This housing is the tilting part of a robot wrist; it carries the tool's drive. Origin: wrist centre; x toward the tool, y along the bend axis.

- Bend reducer: seats on y = -88, pilot 142, flange 176, twelve M6 on 160.
- Opposite bearing: 65 outside, 7 wide, outer face y = 59; behind it a 63 x 5 seal.
- Tool reducer: seats on x = 118, pilot 124, flange 152, twelve M6 on 138.
- Cross shaft along y at x = 78: 37 mm bearings at y = 27-39 and 47-59; its mitre gear passes a 33 bore.
- Spur gears and their cover on y = 59, from x = -46 to 104: seven M5 for the cover, one M6 at x = 39 for the idler, two M3 at x = 78, z = ±21.75 for the keeper of the cross shaft's bearings.
- Mastering gauge: two reamed 5 mm holes for its pins, one in the ring at x = -88, y = -77, one in the front plate's rim at x = 112, z = 76.

Inside turns the fixed wrist body: knuckle 88 across, ending at y = 44, from where a 50 mm journal with a 55 mm seal sleeve runs on into the opposite bearing; flange 140 across at y = -34 to -50, with screw heads that stand to y = -27; neck 84 across, toward -x. Bend is ±125°.

Peaks are 480 N m in bend and 280 about the tool axis, with 50 kg on the tool. Grease inside, coolant outside. 200 a year.

The housing must grip the wrist body from both sides, so it is a C: a ring round the bend reducer, a cheek at the opposite bearing, and a front plate that joins them.

Weight here loads every joint behind it, hence A356. At this volume printed sand forms it without a pattern; both reducer seats and the bearing seats are then milled.

The ring is 176 across and 22 deep, which gives the M6 threads 14 mm. The cheek is 14 thick and runs 1 mm off the knuckle. It holds bearing and seal in stepped bores and is the gears' mounting face. The idler's M6 runs right through it, from the grease to the outside, so its screw must go in with sealing thread locker. The front plate is 152 across and 12 thick.

Behind the plate a wedge holds the cross shaft's bores. Its flanks stand at 54° to the tool axis, almost parallel to the neck at full bend. There the neck passes the plate's rim by only about 1 mm, which must be checked on the first castings.

Two M6 ports, one in each flank of the wedge, let grease in and out. Flush plugs shut them, and no nipple may stay in: at full bend the neck passes 1.7 mm off.

The part in build123d (millimetres):

```python
"""Hand housing."""

import math
from collections import namedtuple
from dataclasses import dataclass, replace
from functools import cache
from build123d import *

CUT, KEEP = Mode.SUBTRACT, Mode.INTERSECT
X, Y, Z = Vector(1, 0, 0), Vector(0, 1, 0), Vector(0, 0, 1)
WAY = {"X": X, "Y": Y, "Z": Z}
Hole = namedtuple("Hole", "at way d depth kind")  # kind: drill, tap, flat (flat floor), seat (H7), ream (H7, for a pin), sink
Slot = namedtuple("Slot", "place width depth")  # blind, for a dowel; the place lies on the face, and its x runs along the slot
Gear = namedtuple("Gear", "module teeth face bore hub length grub recess", defaults=(None, None))  # face: from, to; grub: height of the set screw; recess: d, floor
Reducer = namedtuple("Reducer", "case carrier length bore seal")  # case: steps (d, from, to) behind the output face


def spot(axis, level, at=(0, 0)):
    """The point at that level of an axis; at holds the two other coordinates in the order x, y, z."""
    place = list(at[:2])
    place.insert("XYZ".index(axis), level)
    return Vector(*place)


def polar(radius, angle, centre=(0, 0)):
    return centre[0] + radius * math.cos(math.radians(angle)), centre[1] + radius * math.sin(math.radians(angle))


def ring(d, count, first=0, centre=(0, 0)):
    return [polar(d / 2, first + 360 * k / count, centre) for k in range(count)]


def grid(us, vs):
    return [(u, v) for u in us for v in vs]


def seat(origin, z=Z, x=None):
    """A place whose z and x point those ways."""
    return Plane(origin, x_dir=x or (Y if abs(Vector(z).X) > 0.9 else X), z_dir=z).location


def point(place, *at):
    return (place * Pos(*at)).position


def heading(place, way):
    return point(place, way) - place.position


def holes(face, level, spots, d, depth, kind="drill"):
    """Holes into the face that looks along face ("+Z", "-Y") at that level."""
    return [Hole(spot(face[1], level, at), WAY[face[1]] * (-1 if face[0] == "+" else 1), d, depth, kind) for at in spots]


def steps(face, level, at, *sizes):
    """A stepped bore: (d, depth, kind) for each step."""
    return [hole for size in sizes for hole in holes(face, level, [at], *size)]


def carried(place, table):
    return [hole._replace(at=point(place, hole.at), way=heading(place, hole.way)) for hole in table]


@dataclass(frozen=True)
class Screws:
    """Like screws: where their heads bear, the way they point, and the thickness that they clamp."""

    size: int
    length: int
    grip: float
    spots: tuple
    way: Vector
    head: str

    def on(self, place):
        return replace(self, spots=tuple(point(place, at) for at in self.spots), way=heading(place, self.way))

    def within(self, place):
        return self.on(place.inverse())

    def clear(self, sunk=0):
        table = [Hole(at - self.way * sunk, self.way, COUNTERBORE[self.size], sunk, "flat") for at in self.spots if sunk]
        table += [Hole(at, self.way, CLEARANCE[self.size], self.grip + 0.5, "drill") for at in self.spots]
        return table + [Hole(at, self.way, 2.25 * self.size, 0, "sink") for at in self.spots if self.head == "ISO10642"]

    def tapped(self, through=0):
        depth = math.ceil(max(through, self.length - self.grip) + 2 * PITCH[self.size])
        return [Hole(at + self.way * self.grip, self.way, self.size, depth, "tap") for at in self.spots]

    def passed(self, sheet):
        return [Hole(at + self.way * self.grip, self.way, CLEARANCE[self.size], sheet + 0.5, "drill") for at in self.spots]

    def reamed(self):
        """For dowels: their holes in the piece that they are driven into."""
        return [Hole(at + self.way * self.grip, self.way, self.size, self.length - self.grip + 1, "ream") for at in self.spots]

    def mating(self, through=False):
        """For dowels: their holes in the piece that they locate, blind from the joint or through from outside."""
        return [Hole(*((at, self.way) if through else (at + self.way * self.grip, -self.way)), self.size, self.grip + 1, "ream") for at in self.spots]

    def slotted(self, pilot=None):
        """For dowels: the first one's slot in the piece that they locate. It points at the pilot, or else at the second, so that their distance may scatter."""
        mouth = self.spots[0] + self.way * self.grip
        along = self.spots[1] - self.spots[0] if pilot is None else Vector(pilot) - mouth
        return Slot(seat(mouth, self.way, along), self.size + SLIDE, self.grip + 1)


def screws(size, length, grip, face, level, spots, head="ISO4762"):
    """Screws that go into the face at that level, through a part grip thick."""
    way = WAY[face[1]] * (-1 if face[0] == "+" else 1)
    return Screws(size, length, grip, tuple(spot(face[1], level, at) - way * grip for at in spots), way, head)


PITCH = {3: 0.5, 4: 0.7, 5: 0.8, 6: 1, 8: 1.25, 10: 1.5, 12: 1.75, 16: 2, 20: 2.5, 24: 3}
TAP_DRILL = {3: 2.5, 4: 3.3, 5: 4.2, 6: 5, 8: 6.8, 10: 8.5, 12: 10.2, 16: 14, 20: 17.5, 24: 21}
CLEARANCE = {3: 3.4, 4: 4.5, 5: 5.5, 6: 6.6, 8: 9, 10: 11, 12: 13.5, 16: 17.5, 20: 22}
COUNTERBORE = {5: 10, 6: 11, 8: 15, 10: 18, 12: 20, 16: 26, 20: 40}
BEARING = {"6000": (10, 26, 8), "6301": (12, 37, 12), "6305": (25, 62, 17), "6805": (25, 37, 7),
           "6810": (50, 65, 7), "6812": (60, 78, 10), "6816": (80, 100, 10)}
DRILL_POINT = 0.3  # height of a 118 degree point, in diameters
LEAD_IN = 0.5
SLIDE = 0.02
PRESS = 0.014
REAMING = 0.2
LIP_SEAL = {"Waist": (70, 90, 8), "Elbow": (50, 70, 8), "Roll": (25, 32, 4), "Hub": (25, 35, 7), "Neck": (25.4, 50.8, 6.35), "Bend": (55, 63, 5)}  # shaft, seat, width
SHOULDER = (150, 565)
UPPER_ARM = 870
ELBOW_RISE = 170
FOREARM = 1016
REDUCER = {
    "J1": Reducer(((376, 10, 80), (300, 80, 88)), 262, 86, 96, 84),
    "J2": Reducer(((284, 9, 60), (326, 60, 87), (284, 87, 99)), 240, 96, 44, 93),
    "J3": Reducer(((204, 4, 44), (250, 44, 70), (200, 70, 78)), 170, 76, 66, 74),
    "J4": Reducer(((160, 4, 48), (196, 48, 62), (160, 62, 78)), 130, 76, 40, 70),
    "J5": Reducer(((142, 4, 40), (176, 40, 50), (142, 50, 55)), 128, 54, 25, 52.4),
    "J6": Reducer(((126, 4, 35), (152, 35, 45), (124, 45, 53)), 112, 51, 20, 49),
}
Stage = namedtuple("Stage", "wheel bearing pipe seal flange pilot circle line")
STAGE = {"J1": Stage(Gear(2.5, 84, (0, 18), 72, 80, 30, None), "6816", 70, 90, 136, 90, 116, 240),
         "J3": Stage(Gear(2.5, 60, (0, 18), 52, 60, 30, None), "6812", 50, 70, 108, 70, 92, 195)}
TURRET_Z = 252
CHEEK_Y = (0, 28)
HEAD_D = 232
STRIKER_Y = 58
ELBOW_SEAT = 120
ELBOW_RING = 260
NOSE_D = 198
NOSE_X = 140
ROOT_D = 164
CUFF_X = 858
CUFF_D = 132
KNUCKLE_D = 88
WRIST_FLANGE = (140, -50, -34)
RING_D, RING_Y, CHEEK_SIDE, HAND_PLATE = 176, (-88, -66), (45, 59), (152, 106, 118)
CROSS_GEAR, IDLER = Gear(1.5, 23, (3, 13), 12, 22, 21, 17), Gear(1.5, 29, (0, 10), BEARING["6000"][1] - PRESS, 30, 10, None)
IDLER_X = CROSS_GEAR.module * (CROSS_GEAR.teeth + IDLER.teeth) / 2
CROSS_X = 2 * IDLER_X
CROSS_BEARINGS = (27, 47)
MITRE_WAY = 33  # the bore under each cross shaft's shoulder, which the small mitre gear passes
GEAR_COVER, GEAR_COVER_Y = [(-46, -46, 45), (104, -46, 12), (104, 46, 12), (-46, 46, 45)], (CHEEK_SIDE[1], 70, 88)
GEAR_COVER_SCREWS = screws(5, 20, 11, "+Y", CHEEK_SIDE[1], [(-39.5, 0), *grid((-14,), (-37, 37)), *grid((40, 94), (-39, 39))])
KEEPER = (39, 52, 2.28)  # holds a cross shaft's outer rings on their shoulder
KEEPER_SCREWS = screws(3, 10, KEEPER[2], "+Y", CHEEK_SIDE[1], grid((0,), (-21.75, 21.75)), "ISO10642")
IDLER_SCREW = screws(6, 25, 15.4, "+Y", CHEEK_SIDE[1], [(IDLER_X, 0)])
CAP_LIP = 8
AT_SHOULDER, AT_HEAD, AT_ROLL = Pos(SHOULDER[0], 0, SHOULDER[1]), Pos(0, 0, UPPER_ARM), Pos(0, 0, ELBOW_RISE)
CASE_RING = {
    "J1": screws(12, 75, 56, "-Z", TURRET_Z, ring(340, 12, 15)),
    "J2": screws(12, 50, 27, "+Y", CHEEK_Y[1], ring(305, 16, 11.25)),
    "J3": screws(10, 45, 26, "+Y", ELBOW_SEAT, ring(228, 12, STAGE["J3"].line)[1:]),
    "J4": screws(8, 30, 14, "+X", NOSE_X, ring(179, 12, 15)),
    "J5": screws(6, 30, 10 + CAP_LIP, "-Y", RING_Y[0], ring(160, 12, 15)),
    "J6": screws(6, 20, 10, "+X", HAND_PLATE[2], ring(138, 12, 15)),
}
ZERO_HOLE, ZERO_LINE = (5, 7), Rot(0, 0, -30)
ZEROS = {"base": [ZERO_LINE * Pos(250, 0, 184)], "turret": [ZERO_LINE * Pos(222, 0, 271), AT_SHOULDER * seat((0, CHEEK_Y[0], 164), -Y)],
         "upper arm": [seat((0, STRIKER_Y, 222), -Y), AT_HEAD * seat((HEAD_D / 2, 232, 0), X)],
         "elbow": [seat((ELBOW_RING / 2, 100, 0), X), AT_ROLL * Pos(132, 0, NOSE_D / 2)], "hub": [Pos(220, 0, ROOT_D / 2)],
         "wrist": [seat((CUFF_X - FOREARM + 8, -CUFF_D / 2, 0), -Y)], "hand": [seat((-RING_D / 2, sum(RING_Y) / 2, 0), -X), Pos(112, 0, HAND_PLATE[0] / 2)]}
GREASE = {"turret": [seat((*polar(100, 70), 296)), AT_SHOULDER * seat((0, 0, 134), -Y)],
          "elbow": [AT_ROLL * seat((108, 0, 114)), Rot(0, 60, 0) * seat((ELBOW_RING / 2 + 2, 100, 0), X)]}
DRAINS = {"forearm": [seat((0, -6, side * KNUCKLE_D / 2), Z * side) for side in (-1, 1)],
          "hand": [seat((74, 0, side * 29.5), (-0.81, 0, side * 0.59), Y) for side in (-1, 1)],
          "gear cover": [seat((x, GEAR_COVER_Y[2], z), Y) for x, z in ((18, 16), (60, -16))]}


def across(axis, level):
    return {"X": Plane.YZ.offset(level), "Y": Plane.XZ.offset(-level), "Z": Plane.XY.offset(level)}[axis]


def sketch(plane, outline):
    """A polygon on a plane; a third number rounds that corner."""
    with BuildSketch(plane, mode=Mode.PRIVATE) as drawn:
        Polygon(*[corner[:2] for corner in outline], align=None)
        for u, v, radius in (corner for corner in outline if len(corner) == 3 and corner[2] > 0):
            fillet(drawn.vertices().sort_by_distance((u, v, 0))[0], radius)
    return drawn.sketch


def oblong(width, height, radius=0, centre=(0, 0)):
    return [(centre[0] + u * width / 2, centre[1] + v * height / 2, radius) for u, v in ((-1, -1), (1, -1), (1, 1), (-1, 1))]


def pad(axis, outline, start, end, mode=Mode.ADD, place=Pos()):
    return extrude(place * sketch(across(axis, start), outline), end - start, dir=heading(place, WAY[axis]), mode=mode)


def discs(axis, d, start, end, spots=((0, 0),), mode=Mode.ADD):
    add([Solid.make_cylinder(d / 2, abs(end - start), Plane(spot(axis, min(start, end), at), z_dir=WAY[axis])) for at in spots], mode=mode)


def turned(profile, axis="Z", at=(0, 0), mode=Mode.ADD):
    """A revolve of (radius, height) corners about an axis."""
    radial = Y if axis == "X" else X
    plane = Plane(spot(axis, 0, at), x_dir=radial, z_dir=radial.cross(WAY[axis]))
    return revolve(sketch(plane, profile), Axis(plane.origin, WAY[axis]), mode=mode)


@cache
def cutter(d, depth, kind):
    """What a hole takes away, along +z from its mouth."""
    r = d / 2
    if kind == "tap":
        core, deep = TAP_DRILL[d] / 2, depth + 2 * PITCH[d]
        wall = [(r, 0), (r, depth), (core, depth), (core, deep), (0, deep + 2 * core * DRILL_POINT)]
    elif kind == "ream":
        core, deep = r - REAMING / 2, depth + 0.5
        wall = [(r + LEAD_IN, 0), (r, LEAD_IN), (r, depth), (core, depth), (core, deep), (0, deep + 2 * core * DRILL_POINT)]
    else:
        wall = {"drill": [(r, 0), (r, depth), (0, depth + d * DRILL_POINT)], "flat": [(r, 0), (r, depth), (0, depth)],
                "seat": [(r + LEAD_IN, 0), (r, LEAD_IN), (r, depth), (0, depth)], "sink": [(r, 0), (0, r)]}[kind]
    return Solid.revolve(Face(Wire.make_polygon([(u, 0, v) for u, v in [(0, 0), *wall]])), 360, Axis.Z)


def drill(table, plain=False):
    """Cuts a table of holes; plain ones, for bought units, have no point."""
    for kind in ("flat", "seat", "ream", "drill", "tap", "sink"):
        tools = [cutter(hole.d, hole.depth, "flat" if plain else kind).moved(Plane(hole.at, z_dir=hole.way).location) for hole in table if hole.kind == kind]
        if tools:
            add(tools, mode=CUT)


def hole_at(place, *size):
    return carried(place, holes("+Z", 0, [(0, 0)], *size))


def grease_holes(link, depth):
    ports = GREASE.get(link, []) + DRAINS.get(link, [])
    return [hole for at in ports for hole in hole_at(at, 6, min(depth, 27), "tap") + hole_at(at, TAP_DRILL[6], depth) * (depth > 27)]


def zero_holes(link):
    return [hole for at in ZEROS[link] for hole in hole_at(at, *ZERO_HOLE, "ream")]


SIDE_BEARING_Y = CHEEK_SIDE[1] - BEARING["6810"][2]
BEND_SEAL_Y = (SIDE_BEARING_Y - 0.5 - LIP_SEAL["Bend"][2], SIDE_BEARING_Y - 0.5)


def cross_bore(x, depth):
    return (steps("+Y", CHEEK_SIDE[1], (x, 0), (BEARING["6301"][1] + SLIDE, CHEEK_SIDE[1] - CROSS_BEARINGS[0], "seat"))
            + steps("+Y", CROSS_BEARINGS[0], (x, 0), (MITRE_WAY, depth, "flat")) + KEEPER_SCREWS.on(Pos(x, 0, 0)).tapped())


@cache
def hand_housing_casting():
    plate, back, front = HAND_PLATE
    with BuildPart() as housing:
        pad("Y", [(CROSS_X - 25, 0, 21), (back + 1, -74), (back + 1, 74)], RING_Y[1] - 2, CHEEK_SIDE[0] + 1)
        discs("X", plate - 2, 0, front, mode=KEEP)
        discs("Y", WRIST_FLANGE[0] + 6, RING_Y[1], -22, mode=CUT)
        discs("X", plate, back, front)
        discs("Y", RING_D, *RING_Y)
        loft([sketch(across("X", x), oblong(y1 - y0, 2 * half, 5, ((y0 + y1) / 2, 0)))
              for x, y0, y1, half in ((20, RING_Y[0] + 2, RING_Y[1] - 1, 84), (76, RING_Y[0] + 2, RING_Y[1] - 1, 72), (front - 2, -80, -46, 60))], ruled=True)
        pad("Y", [GEAR_COVER[0], (back + 1, -46), (back + 1, 46), GEAR_COVER[3]], *CHEEK_SIDE)
        turned([(0, 8), (19, 8), (25, 24), (25, CHEEK_SIDE[0] + 1), (0, CHEEK_SIDE[0] + 1)], "Y", (CROSS_X, 0))
    return housing.part


HAND_HOUSING_HOLES = (steps("-Y", RING_Y[0], (0, 0), (REDUCER["J5"].case[0][0], RING_Y[1] - RING_Y[0] + 1, "seat")) + CASE_RING["J5"].tapped()
                      + steps("+Y", CHEEK_SIDE[1], (0, 0), (BEARING["6810"][1] + SLIDE, CHEEK_SIDE[1] - BEND_SEAL_Y[1], "seat"))
                      + steps("+Y", BEND_SEAL_Y[1], (0, 0), (*LIP_SEAL["Bend"][1:], "seat")) + steps("+Y", BEND_SEAL_Y[0], (0, 0), (LIP_SEAL["Bend"][0] + 2, 2.5, "flat"))
                      + cross_bore(CROSS_X, 20) + zero_holes("hand")
                      + steps("+X", HAND_PLATE[2], (0, 0), (REDUCER["J6"].case[-1][0], 8.5, "seat")) + steps("+X", HAND_PLATE[2] - 8.5, (0, 0), (36, 24, "flat"))
                      + CASE_RING["J6"].tapped(HAND_PLATE[2] - HAND_PLATE[1]) + GEAR_COVER_SCREWS.tapped(CHEEK_SIDE[1] - CHEEK_SIDE[0])
                      + IDLER_SCREW.tapped(CHEEK_SIDE[1] - CHEEK_SIDE[0])
                      + grease_holes("hand", 27))

with BuildPart() as housing:
    add(hand_housing_casting())
    drill(HAND_HOUSING_HOLES)

result = housing.part
```
